- Job: keep the copper wires of a motor stator off the steel of the slot they lie in.
- Slot: 8 mm deep and 6 mm wide with fully rounded ends, running straight through a core 28 mm high. A mouth 2 mm wide opens along the whole slot toward the spinning rotor.
- Wires are laid in through that mouth, with the liner already in place. Afterwards none may work its way back out, since the rotor runs only 0.4 mm from the core.
- At both ends of the core the wires bend sharply over its cut edges.
- The winding works at 110 V and is soaked in resin when finished.
- Copper space in the slot is scarce.
- It sits in thin nitrogen inside a vacuum pump at up to 110 °C, and a part at 140 °C is fitted round the core once.
- Each motor has twelve slots; 4,800 liners a year.

Aramid paper suits this slot: it bends round a 3 mm radius, takes up the resin and stands 140 °C. Each liner is a flat strip about 22 × 32 mm, die-cut and curled into the slot, so there is nothing to mould.

The paper is 0.25 mm thick. At 110 V that is 440 V per millimetre, a light load for this paper. It leaves 34.8 of the slot's 40.3 mm² for wire; paper of 0.5 mm would leave 29.6.

The liner is 32 mm long in a 28 mm core, so a 2 mm cuff stands out at each end. The wires bend over paper there, instead of over the steel edge.

Its seam faces the slot's mouth. The two edges part while the wires go in, then close behind them to a 0.2 mm gap. That covers nearly all of the 2 mm mouth and keeps the wires away from the rotor.

The part in CadQuery (millimetres):

```python
"""Slot liner. It stands out of the core at both ends, and closes behind the wires at the slot's mouth."""

import cadquery as cq

motor_h = 28
slot_l = 8
slot_w = 6
liner_t, liner_cuff, liner_seam = 0.25, 2, 0.2
liner_h = motor_h + 2 * liner_cuff

bore = cq.Workplane("XY").slot2D(slot_l - 2 * liner_t, slot_w - 2 * liner_t).extrude(liner_h)
seam = cq.Workplane("XY").center(-slot_l / 2, 0).rect(slot_l, liner_seam).extrude(liner_h)

liner = cq.Workplane("XY").slot2D(slot_l, slot_w).extrude(liner_h).cut(bore).cut(seam)

result = liner
```
